- Connects a ball knob to the hub of a hand-worked valve.
- Datum: the hub's seat for this part, 15.5 mm from the turning axis. The part leans 20° away from the plane of rotation.
- Hub end: 11 mm spot face, M8 × 1 thread tapped 14.5 mm deep.
- Knob end: M8 coarse insert, 11 mm deep. The ball is 25 mm across, its centre 10.5 mm beyond its flat.
- Turning the valve takes 2 N m, and the hand may push with 50 N at most.
- The ball may reach 95 mm from the turning axis.
- Abuse: 150 N sideways at the ball's centre, with the valve against its stop. No permanent bend.
- Bare hands, indoor air, cleaning with alcohol.
- 1,000 a year.

Lever length comes first. With 45 mm between shoulders, the ball's centre is 15.5 + 55.5 × cos 20° = 67.7 mm from the turning axis. The hand then needs 2,000 / 67.7 = 30 N, and the ball reaches 80 mm.

The weakest section is the 6.7 mm thread relief at the hub. At 150 N it sees 150 × 57.5 / 29.5 = 292 MPa, without counting any help from the shoulder. Annealed 304 would bend. Cold-drawn 304 yields at about 400 MPa and needs no coating against hands or alcohol.

The rod is a sawn length of 10 mm bar, so only the ends are turned. The studs are 13 and 10 mm long, shorter than their tapped holes, so both shoulders seat. Each has a 2 mm wide relief, which lets the thread run out before the shoulder, and a 0.8 mm lead chamfer.

CAD program (build123d, mm):

```python
"""Lever rod. The origin is midway between its shoulders; the ball goes on the upper end."""

from build123d import *

BREAK = 0.2
ROD_D, ROD_L = 10, 45
STUD_D = 8
STUD_PITCH = 1
STUD_L = 13
RELIEF_D = 6.7
KNOB_PITCH, KNOB_STUD_L, KNOB_RELIEF_D = 1.25, 10, 6.4  # M8 in the ball
STUD_LEAD, RELIEF_W = 0.8, 2
ROD_ENDS = (-1, STUD_PITCH, STUD_L, RELIEF_D), (1, KNOB_PITCH, KNOB_STUD_L, KNOB_RELIEF_D)


def corners(sketch, *diameters):
    """The corners of a half section that lie on these diameters."""
    return sketch.vertices().filter_by(lambda v: any(abs(2 * v.X - d) < 0.001 for d in diameters))


shoulder = ROD_L / 2
lower, upper = ([(d / 2, way * (shoulder + z)) for d, z in ((ROD_D, 0), (relief, 0), (relief, RELIEF_W),
                                                            (STUD_D, RELIEF_W), (STUD_D, length), (0, length))]
                for way, _, length, relief in ROD_ENDS)
with BuildPart() as rod:
    with BuildSketch(Plane.XZ) as section:
        Polygon(*reversed(lower), *upper, align=None)
        crests = corners(section, STUD_D).sort_by(Axis.Y)
        chamfer([crests[0], crests[-1]], STUD_LEAD)
        chamfer(corners(section, ROD_D), BREAK)
    revolve()

result = rod.part
```
